The upper ends of an ironing board's inner legs travel along two steel channels as the height changes. Each end of their 10 mm cross axle needs a shoe to run in the channel, 300,000 a year in all.

Inside, the channel is 34.4 mm high, with 1 mm radii in its corners. The lower lip reaches 9.2 mm from the web. The axle's centre is 26.2 mm below the channel's inner top face, and its end stops 2.65 mm from the web. The axle turns in the shoe by about 40° over a 273 mm stroke.

At full height a steel face, 18 mm from the axle's centre on the heel side, must stop the shoe. On the nose side there are 34 mm. A press on the board's edge loads one shoe with 500 N downward and lifts the other with 190 N. No grease.

Dry sliding on painted steel points to acetal, and the quantity to a mould. The shoe is 33.8 mm high, 0.3 mm short of the channel above and below. It is 36 mm long, so its end meets the stop 18 mm from the axle, and the length keeps it from tipping.

A solid block would sink as it cooled, so the shoe is cored from its open side to 2 mm walls. The axle turns in a blind 10.4 mm bearing, 10 mm deep. The 2 mm back keeps the steel end off the web.

A 2 mm rib joins the bearing to the top wall and carries the board. Even if it took the 500 N alone, 500 / (2 × 10) = 25 MPa. Below, the bearing's ring runs into the bottom wall, and the 2.6 mm of acetal under the bore passes the lifting load to the lip.

The back's edges are chamfered 1 mm to clear the channel's corners, and the walls have 0.5° of draft.

CAD program (FreeCAD, mm):

```python
"""Slide. A cored shoe, back on z = 0 against the channel's web, with a blind bearing for the axle, whose centre is on x = y = 0; y is up"""

import math

import FreeCAD as App
import Part
from FreeCAD import Vector

FRAME_T, FRAME_R = 0.8, 1
RAIL_H = 36
AXLE_DROP = 27
DRAFT = 0.5
SLIDE_L, SLIDE_W, SLIDE_WALL, SLIDE_R = 36, 12, 2, 3
SLIDE_PLAY, SLIDE_BORE = 0.3, 10.4

height = RAIL_H - 2 * (FRAME_T + SLIDE_PLAY)
middle, boss_r = AXLE_DROP - RAIL_H / 2, SLIDE_BORE / 2 + SLIDE_WALL
slope = math.tan(math.radians(DRAFT))
up = Vector(0, 0, 1)


def rounded(length, width, radius, z):
    """Rectangle with round corners, centred on the shoe"""
    x, y = length / 2 - radius, width / 2 - radius
    centres = [(x, y), (-x, y), (-x, -y), (x, -y)]
    arcs = [
        Part.makeCircle(radius, Vector(cx, middle + cy, z), up, 90 * i, 90 * i + 90)
        for i, (cx, cy) in enumerate(centres)
    ]
    edges = []
    for i, arc in enumerate(arcs):
        start = arc.valueAt(arc.LastParameter)
        following = arcs[(i + 1) % 4]
        end = following.valueAt(following.FirstParameter)
        edges += [arc, Part.makeLine(start, end)]
    return Part.Wire(edges)


def drafted(length, width, radius, depth):
    """Rounded block that narrows from the open side, z = SLIDE_W, down"""
    inset = depth * slope
    bottom = rounded(
        length - 2 * inset, width - 2 * inset, radius - inset, SLIDE_W - depth
    )
    top = rounded(length, width, radius, SLIDE_W)
    return Part.makeLoft([bottom, top], True, True)


def edges_at(shape, z):
    return [e for e in shape.Edges if abs(e.CenterOfMass.z - z) < 1e-4]


shoe = drafted(SLIDE_L, height, SLIDE_R, SLIDE_W)
shoe = shoe.makeChamfer(FRAME_R, edges_at(shoe, 0))

core = drafted(
    SLIDE_L - 2 * SLIDE_WALL,
    height - 2 * SLIDE_WALL,
    SLIDE_R - SLIDE_WALL,
    SLIDE_W - SLIDE_WALL,
)
core = core.makeFillet(SLIDE_WALL / 4, edges_at(core, SLIDE_WALL))

rib_x, rib_top = SLIDE_WALL / 2, middle + (height - SLIDE_R) / 2
rib_foot = math.sqrt(boss_r**2 - rib_x**2)
turn = math.degrees(math.atan2(rib_foot, rib_x))
inset = (SLIDE_W - SLIDE_WALL) * slope

# the rib that carries the top
x, y = rib_x - inset, rib_top - inset
base = [
    Vector(-rib_x, rib_foot, SLIDE_WALL),
    Vector(-rib_x, rib_top, SLIDE_WALL),
    Vector(rib_x, rib_top, SLIDE_WALL),
    Vector(rib_x, rib_foot, SLIDE_WALL),
]
crest = [
    Vector(-x, rib_foot, SLIDE_W),
    Vector(-x, y, SLIDE_W),
    Vector(x, y, SLIDE_W),
    Vector(x, rib_foot, SLIDE_W),
]
faces = [
    Part.Face(
        Part.makePolygon([base[i], base[i + 1], crest[i + 1], crest[i], base[i]])
    )
    for i in range(3)
]

# the round of the boss, and the small cones where the rib meets it
shrink = 1 - inset / boss_r
flank = Part.makeLine(
    base[0], Vector(-rib_x * shrink, rib_foot * shrink, SLIDE_W)
)
faces.append(flank.revolve(Vector(0, 0, 0), up, 180 + 2 * turn))
faces.append(flank.revolve(base[0], up, turn))
faces.append(Part.makeLine(base[3], crest[3]).revolve(base[3], up, turn))

bottom = Part.Wire(
    Part.makePolygon(base).Edges
    + [Part.makeCircle(boss_r, Vector(0, 0, SLIDE_WALL), up, 180 - turn, 360 + turn)]
)
top = Part.Wire(
    Part.makePolygon(crest).Edges
    + [
        Part.makeCircle(
            inset, Vector(rib_x, rib_foot, SLIDE_W), up, 180, 180 + turn
        ),
        Part.makeCircle(
            boss_r - inset, Vector(0, 0, SLIDE_W), up, 180 - turn, 360 + turn
        ),
        Part.makeCircle(
            inset, Vector(-rib_x, rib_foot, SLIDE_W), up, 360 - turn, 360
        ),
    ]
)
faces += [Part.Face(bottom), Part.Face(top)]
boss = Part.Solid(Part.Shell(faces))

bore = Part.makeCone(
    SLIDE_BORE / 2,
    SLIDE_BORE / 2 + SLIDE_W * slope,
    SLIDE_W,
    Vector(0, 0, SLIDE_WALL),
)

result = shoe.cut(core).fuse(boss).cut(bore).removeSplitter()
Part.show(result)
```
